A servo's lead passes through the end wall of its case. A tug on the lead must not reach the soldered joints inside.

What is there, in mm from the middle of the wall's thickness:
- The wall is 0.9 thick. Its notch is 5 wide and 3 high, with R0.4 lower corners. The part is laid in, and two parts of the case then close round it.
- The lead has three round cores of 1 mm, side by side.
- A circuit board begins 1.9 inward.
- Outside, no more than 2.7 from the same middle is free, in a gap 7 wide.

Use is dry, and the lead is bent in every direction. 50,000 are needed a year.

The part has to grip both the wall and the lead and still let the lead bend, so it is soft: a collar moulded in TPE.

Its neck is drawn 5.3 x 3.3 mm, 0.15 mm a side larger than the notch, so closing the case squeezes it tight. The slot for the lead is 2.85 x 0.85 mm against cores that measure 3 x 1 mm, and the same squeeze presses it onto them.

That squeeze alone doesn't stop a tug. Above and below the cores the TPE goes from 1.225 to 1 mm, or 18%, which at a modulus of about 5 MPa presses with 0.9 MPa. On 3 mm² a side, at a friction of 0.5, it holds about 3 N. So the lead is also glued into the slot, before its cores are soldered to the board, with a glue that bonds both the TPE and the insulation.

A flange on each side of the wall keeps it in place. The inner one takes the pull, so it is the larger: 1.2 mm thick and 1.2 mm wider than the notch all round. It ends 0.2 mm short of the board. The outer one only resists a push and is 0.7 mm, which stays inside the free gap. Between them the groove is 1 mm long for the 0.9 mm wall.

The part in FreeCAD (millimetres):

```python
"""Strain relief. A soft collar that grips the lead, with a flange on each side of the wall. Drawn free: its notch squeezes it."""

import FreeCAD as App
import Part
from FreeCAD import Vector

WALL = 0.9
FIT = 0.05  # play a side between mouldings
CORE_D = 1  # 26 AWG
RELIEF_NECK = (5, 3)
RELIEF_FLANGE = 0.7  # outside the wall
RELIEF_ANCHOR = 1.2  # the flange inside it, which takes the pull
RELIEF_R = 0.4
RELIEF_SQUEEZE = 0.15  # a side in its notch, and across the cores


def rounded_block(x, length, width, height, r):
    """A block along x from the given x, centred on the axis, its long edges rounded."""
    block = Part.makeBox(length, width, height, Vector(x, -width / 2, -height / 2))
    return block.makeFillet(r, [e for e in block.Edges if e.BoundBox.XLength > length / 2])


half = WALL / 2 + FIT
relief = rounded_block(
    -half, 2 * half, RELIEF_NECK[0] + 2 * RELIEF_SQUEEZE, RELIEF_NECK[1] + 2 * RELIEF_SQUEEZE, RELIEF_R
)
for x, flange in ((half, RELIEF_FLANGE), (-half - RELIEF_ANCHOR, RELIEF_ANCHOR)):
    relief = relief.fuse(
        rounded_block(x, flange, RELIEF_NECK[0] + 2 * flange, RELIEF_NECK[1] + 2 * flange, RELIEF_R + flange)
    )

reach = WALL + RELIEF_ANCHOR
r = (CORE_D - RELIEF_SQUEEZE) / 2
a = Vector(-reach, -CORE_D, -r)
b = Vector(-reach, CORE_D, -r)
c = Vector(-reach, CORE_D, r)
d = Vector(-reach, -CORE_D, r)
slot = Part.Wire([
    Part.LineSegment(a, b).toShape(),
    Part.Arc(b, Vector(-reach, CORE_D + r, 0), c).toShape(),
    Part.LineSegment(c, d).toShape(),
    Part.Arc(d, Vector(-reach, -CORE_D - r, 0), a).toShape(),
])
relief = relief.cut(Part.Face(slot).extrude(Vector(2 * reach, 0, 0)))

result = relief.removeSplitter()
Part.show(result)
```
